This piece carries the sprocket shaft of a tracked vehicle through the hull's side. Datum: the hull's outer face, positive outboard.

- Inboard: the wall is 11 mm thick with a 72.4 mm hole. Behind it a gearbox has a 72 mm recess, 12 mm deep, and four M8 threads on a 100 mm circle. The wall has 9 mm holes for them.
- Shaft: two 30 x 62 x 16 bearings, inboard faces at -15 and +22. They come on the shaft as one unit, from inboard, with a sleeve between the outer rings.
- Seal: 30 x 47 x 7, from +41 to +48.
- Room: a frame post leaves 70 mm of radius. Turning screw heads begin at +54.

The track pulls with up to 2.4 kN across the shaft at +85. Mud and water outside, and none may get into the hull, not even along the screws. 120 a year.

I turn this from 6061-T6 bar, since nearly every face is round and has to run true to the bearings.

A 71.94 mm spigot reaches 22 mm through the wall into the gearbox's recess, so shaft and gearbox line up without relying on the welded hull. The bearing bore is 62.02 mm, a sliding fit, because the shaft goes in with its bearings on. A shoulder at +38 stops them and a circlip groove inboard holds them.

The pull of 2.4 kN at +85 loads the outer bearing with 2.4 x 92/37 = 6 kN. The wall round it is 7 mm thick. The flange is 125 mm across and 10 mm thick; at 204 N m the two far screws take about 1 kN each.

An O-ring groove lies in the flange's face outside the screw circle, so water that reaches the joint stops before the screw holes. Those holes also open on the flange's wet outer face, where the O-ring can't help, so each M8 head needs a bonded seal under it, 8.7 x 14 x 1 mm; a plain washer would let water along the screw into the hull. The nose ends at +50, 4 mm short of the turning screws.

The part in FreeCAD (millimetres):

```python
"""Drive housing."""

import math
import FreeCAD as App
import Part
from FreeCAD import Vector

B6206 = (30, 62, 16)
SLIDE_FIT = 0.02


def polar(r, angle):
    return r * math.cos(math.radians(angle)), r * math.sin(math.radians(angle))


def circle_of(pcd, count, start=0):
    return [polar(pcd / 2, start + 360 * k / count) for k in range(count)]


def half_section(points):
    """The (radius, z) section of a turned piece."""
    return Part.Face(Part.makePolygon([Vector(r, 0, z) for r, z in [*points, points[0]]]))


def turned(section):
    return section.revolve(Vector(0, 0, 0), Vector(0, 0, 1), 360)


DRIVE_SCREWS = circle_of(100, 4, 45)
DRIVE_GROOVE = 116.5
GROOVE_W = 3.4
GROOVE_H = 2


def face_groove(mean):
    inner, outer = (mean - GROOVE_W) / 2, (mean + GROOVE_W) / 2
    return half_section([(inner, 0), (outer, 0), (outer, GROOVE_H), (inner, GROOVE_H)])


seat = (B6206[1] + SLIDE_FIT) / 2
housing = turned(half_section([(31.5, -22), (35.47, -22), (35.97, -21.5), (35.97, 0), (62.5, 0), (62.5, 9), (61.5, 10), (38, 10), (38, 47), (35, 50), (20, 50), (20, 48), (23.5, 48), (23.5, 40.5), (24, 40), (27.5, 40), (27.5, 38), (seat, 38),
                               (seat, -15.05), (32.5, -15.05), (32.5, -17.2), (seat, -17.2), (seat, -21.5)]))
housing = housing.cut(turned(face_groove(DRIVE_GROOVE)))
housing = housing.cut([Part.makeCylinder(9 / 2, 11, Vector(x, y, 0)) for x, y in DRIVE_SCREWS])

result = housing
Part.show(result)
```
